A battery is strapped on top of a quadcopter and must not creep fore and aft when the craft brakes. Give me the strip that it rests on at the front. There is one on each side of the centre line, and a single shape should do for both.

It sticks to a flat plate whose edge is 14.5 mm from the centre line. Take the strip's own middle as the lengthwise datum. The plate has a window from 2.5 mm before it to 9.5 mm behind it. The window's outer edge is 7.4 mm from the centre line at its front end and 7 mm at 5.5 mm behind the strip's middle; from there it slants in to 4.5 mm at its rear end. The strip should not hang over that window.

Battery and load press down with 80 N at full thrust, and about 34 N of that falls on each front strip. Expect grass, dust and -10 to 40 °C. 4,000 a year.

Grip and weather ask for rubber, and EPDM stands sun and cold. The strip is pressed in a shut mould, which forms the ribs at no extra cost, and it is glued down.

It is 37 mm long and lies from 6 to 14.2 mm off the centre line, just inside the plate's edge. In the middle the inner edge steps back to 7.8 mm to clear the window. I make that step symmetrical about the strip's middle, so the same piece turned round fits the other side.

The strip is 2.4 mm thick. Seventeen V-grooves, 0.7 mm deep at 2 mm pitch, run across it, so their edges resist fore and aft creep. The crowns between them are 0.6 mm wide and add up, with the plain ends, to roughly 90 mm². The strip's 34 N presses on them with about 0.38 MPa, which rubber takes easily.

The part in FreeCAD (millimetres):

```python
"""Front pad."""

import math

import FreeCAD as App
import Part
from FreeCAD import Vector

TOP_HALF_W = 14.5
PAD_T, PAD_RIB, PAD_RIB_PITCH = 2.4, 0.7, 2
FRONT_PAD_L = 37


def both_ends(corners):
    """An outline that is symmetric about x = 0, from the corners (x, y, radius) of its rear half."""
    return [(-x, y, r) for x, y, r in corners if x] + corners[::-1]


def outline(corners):
    """A face from corners (x, y, radius)."""
    points = [Vector(x, y, 0) for x, y, _ in corners]
    arcs = []
    for i, (x, y, r) in enumerate(corners):
        corner = points[i]
        before = (points[i - 1] - corner).normalize()
        after = (points[(i + 1) % len(points)] - corner).normalize()
        half_angle = before.getAngle(after) / 2
        setback = r / math.tan(half_angle)
        middle = (before + after).normalize() * (r / math.sin(half_angle) - r)
        arcs.append((corner + before * setback, corner + middle, corner + after * setback))

    edges = []
    for i, arc in enumerate(arcs):
        edges.append(Part.Arc(*arc).toShape())
        edges.append(Part.LineSegment(arc[2], arcs[(i + 1) % len(arcs)][0]).toShape())
    return Part.Face(Part.Wire(edges))


def ribbed_pad(half_outline, length):
    pad = outline(both_ends(half_outline)).extrude(Vector(0, 0, PAD_T))

    side = PAD_RIB * 1.4
    half_w = TOP_HALF_W + 1
    groove = Part.makeBox(side, 2 * half_w, side, Vector(-side / 2, -half_w, -side / 2))
    groove.rotate(Vector(0, 0, 0), Vector(0, 1, 0), 45)

    count = int(length / PAD_RIB_PITCH) - 1
    grooves = [
        groove.translated(Vector((i - (count - 1) / 2) * PAD_RIB_PITCH, 0, PAD_T))
        for i in range(count)
    ]
    return pad.cut(grooves)


end = FRONT_PAD_L / 2

result = ribbed_pad([(end - 4, 14.2, 1.5), (end, 10.5, 1.5), (end, 6, 1), (8, 6, 1.5), (5.5, 7.8, 1.5)], FRONT_PAD_L)
Part.show(result)
```
